Crews join a crawler to its tether by hand at the manhole. The part wanted here pulls the tether's plug into the crawler's socket and holds it there.

- Datum: the socket's mouth, z positive toward the tether.
- Socket: male thread M24 x 1.5 from z = −15 to 0.
- Plug: flange 21.6 mm across from z = 0 to 3, then an 18 mm body.
- A retaining ring on the plug begins at z = 6.2. The part must turn freely between flange and ring, and push on the ring when undone.
- Pull: 4.4 kN, the tether's breaking load.
- Sewage and grit; turned with wet gloves.
- Yearly need: 400.

Everything here is round but the grip, so the nut is turned from 316 bar, which resists sewage, and the grip is milled. It is 30 mm across and 17 mm long, with 3 mm of wall outside the thread. Wet gloves would slip on a smooth outside, and grit would fill a fine knurl, so twelve flutes run the full length, 3.8 mm wide and 1 mm deep: gloved fingers press into them, and they rinse clean. Under the flutes 2 mm of wall is left outside the thread and 1.7 mm outside the relief, where the whole section of 200 mm² carries the 4.4 kN at 22 MPa.

Ten millimetres of M24 x 1.5 engage the socket. Behind the thread, a 24.6 mm relief clears the plug's flange and gives the threading tool its run-out.

The lip is 3 mm thick with an 18.3 mm bore. It fits between flange and retaining ring with 0.2 mm of play, so it turns freely and draws the plug out as it is undone. At 4.4 kN it bears on the flange with 43 MPa (103 mm²), and shear through the lip at the flange's edge is about 22 MPa. Both outer edges have 0.8 mm chamfers.

The part in CadQuery (millimetres):

```python
"""Tether nut."""

import cadquery as cq

SOCKET_D = 24
NUT_FLUTES, NUT_FLUTE_R, NUT_FLUTE_DEEP = 12, 2.5, 1  # the grip for wet gloves

r = SOCKET_D / 2
nut = (
    cq.Workplane("XZ")
    .polyline([
        (r, -11),
        (15 - 0.8, -11), (15, -11 + 0.8),
        (15, 6 - 0.8), (15 - 0.8, 6),
        (9.15, 6), (9.15, 3),
        (r + 0.3, 3), (r + 0.3, -1),
        (r, -1),
    ])
    .close()
    .revolve(360, (0, 0, 0), (0, 1, 0))
)

# the flutes are open at both ends, so grit rinses out
flutes = (
    cq.Workplane("XY")
    .polarArray(15 + NUT_FLUTE_R - NUT_FLUTE_DEEP, 0, 360, NUT_FLUTES)
    .circle(NUT_FLUTE_R)
    .extrude(20, both=True)
)
nut = nut.cut(flutes)

result = nut
```
